- Floor and front wall of a sampler's drive frame; it ties two end plates together.
- Datum: x rearward from the housing's front edge, y from the middle, z from the bench.
- End plates: 8 mm thick, middles at y = 267 and -255, front edges at x = 33, feet at z = 22. M4 threads in their front edges at z = 45, 185 and 338, and in their feet at x = 55 and 130.
- Front panel bears on the wall at x = 31. Its screws pass at y = ±277.5, z = 100 and 335, and at y = 182.5, z = 125 and 205.
- An arm passes through, z = 259 to 311. With its flag it sweeps y = -231 to 250.
- A hose duct, 56 x 65 mm, passes at y = 205 to 261, z = 68 to 133.
- Feet at x = 44 and 134, y = ±243.
- Circuit board, 98 x 200 mm, 12 mm above the floor. Its M3 screws pass at x = 59.7, y = -89, 3 and 99, and at x = 140.7, y = -89, -17, 67 and 99.
- A splash shield over the board is held to the wall by M4 screws at y = -160, -10 and 140, z = 161.
- The plastic base leaves y = ±281 at floor height.
- Loads: the housing's weight, and 96 N sideways from the drive.
- Acid vapour; 1,000 a year.

Floor and wall have to stay square to each other and hold both end plates upright. One 2 mm aluminium blank with a single bend does this with no joint between them, and laser cutting needs no tool at 1,000 a year. Powder coat keeps the vapour off.

The wall rises to 352 mm and works as a shear panel against the 96 N drive force. The arm's window is 503 x 80 mm, about 10 mm clear at each end of the sweep. The strip left above it is 28 mm high and is the wall's weakest part.

The floor is 552 mm wide, so it drops into the base. Higher up the wall widens to 566 mm, to reach the outer cover screws.

Clinch nuts at the four feet lead the housing's weight straight to the bench. Seven standoffs carry the board, and three more nuts in the wall can hold a shield over it.

CAD program (CadQuery, mm):

```python
"""Chassis."""

import cadquery as cq

BED = 20  # underside of the floor, where it rests on the plastic base
FRAME_FEET = [(x, y) for x in (44, 134) for y in (-243, 243)]  # screwed to the chassis's corners, so that the housing's weight doesn't bend the base
PANEL_BACK = 31
COVER_SCREWS = [(y, z) for y in (-277.5, 277.5) for z in (100, 335)]
RINSE_PITCH = 21
RINSE_POSTS = (125, 205)
PROBE_Y = 193
RINSE_Y = PROBE_Y - RINSE_PITCH / 2
SHEET, BEND_R = 2, 2
CHASSIS_HALF, CHASSIS_EAR, CHASSIS_TOP, CHASSIS_REAR = 276, 283, 352, 148
ARM_WINDOW = (-241, 262, 244, 324, 3)
DUCT = (205, 261, 68, 133, 3)
DUCT_PLAY = 0.6
PLATE_T = 8
LEFT_IN = 263
RIGHT_IN = -251
PLATE_FRONT = PANEL_BACK + SHEET
PLATE_FOOT = BED + SHEET
PLATE_YS = (LEFT_IN + PLATE_T / 2, RIGHT_IN - PLATE_T / 2)
FRONT_ROW = (45, 185, 338)
FLOOR_ROW = (55, 130)
SHIELD_SCREWS = [(y, 161) for y in (-160, -10, 140)]
BOARD_AT = (103.7, 5, 34)
BOARD_HOLES = [(-44, -94), (-44, -2), (-44, 94), (37, -94), (37, 94), (37, 62), (37, -22)]
CLEAR = {3: 3.4, 4: 4.5, 5: 5.5}
CLINCH_HOLE, STANDOFF_HOLE = 5.4, 4.2


def grown(rect, by):
    """A rounded rectangle (u0, u1, v0, v1, r), offset outward."""
    u0, u1, v0, v1, r = rect
    return (u0 - by, u1 + by, v0 - by, v1 + by, max(r + by, 0.5) if r else 0)


def shape(rect):
    """The sketch of a rounded rectangle."""
    u0, u1, v0, v1, r = rect
    sketch = cq.Sketch().push([((u0 + u1) / 2, (v0 + v1) / 2)]).rect(u1 - u0, v1 - v0).reset()
    return sketch.vertices().fillet(r).reset() if r else sketch


def panel_bosses():
    return COVER_SCREWS + [(RINSE_Y, z) for z in RINSE_POSTS]


def board_holes():
    return [(BOARD_AT[0] + x, BOARD_AT[1] + y) for x, y in BOARD_HOLES]


floor = cq.Workplane("XY", origin=(0, 0, BED))
panel = cq.Workplane("YZ", origin=(PANEL_BACK, 0, 0))

# the bent sheet: floor and lower panel
chassis = (
    cq.Workplane("XZ")
    .polyline([
        (PANEL_BACK, BED),
        (CHASSIS_REAR, BED),
        (CHASSIS_REAR, PLATE_FOOT),
        (PLATE_FRONT, PLATE_FOOT),
        (PLATE_FRONT, 90),
        (PANEL_BACK, 90),
    ])
    .close()
    .extrude(CHASSIS_HALF, both=True)
    .edges(cq.selectors.NearestToPointSelector((PANEL_BACK, 0, BED)))
    .fillet(BEND_R + SHEET)
    .edges(cq.selectors.NearestToPointSelector((PLATE_FRONT, 0, PLATE_FOOT)))
    .fillet(BEND_R)
)

# the panel with its ears, and its windows
chassis = chassis.union(
    panel.placeSketch(shape((-CHASSIS_EAR, CHASSIS_EAR, 60, CHASSIS_TOP, 3))).extrude(SHEET)
)
for window in (ARM_WINDOW, grown(DUCT, DUCT_PLAY)):
    chassis = chassis.cut(panel.placeSketch(shape(window)).extrude(SHEET))

# screw holes
for plane, places, d in (
    (floor, FRAME_FEET, CLINCH_HOLE),
    (floor, board_holes(), STANDOFF_HOLE),
    (floor, [(x, y) for x in FLOOR_ROW for y in PLATE_YS], CLEAR[4]),
    (panel, SHIELD_SCREWS, CLINCH_HOLE),
    (panel, panel_bosses() + [(y, z) for y in PLATE_YS for z in FRONT_ROW], CLEAR[4]),
):
    chassis = chassis.cut(plane.pushPoints(places).circle(d / 2).extrude(SHEET))

result = chassis
```
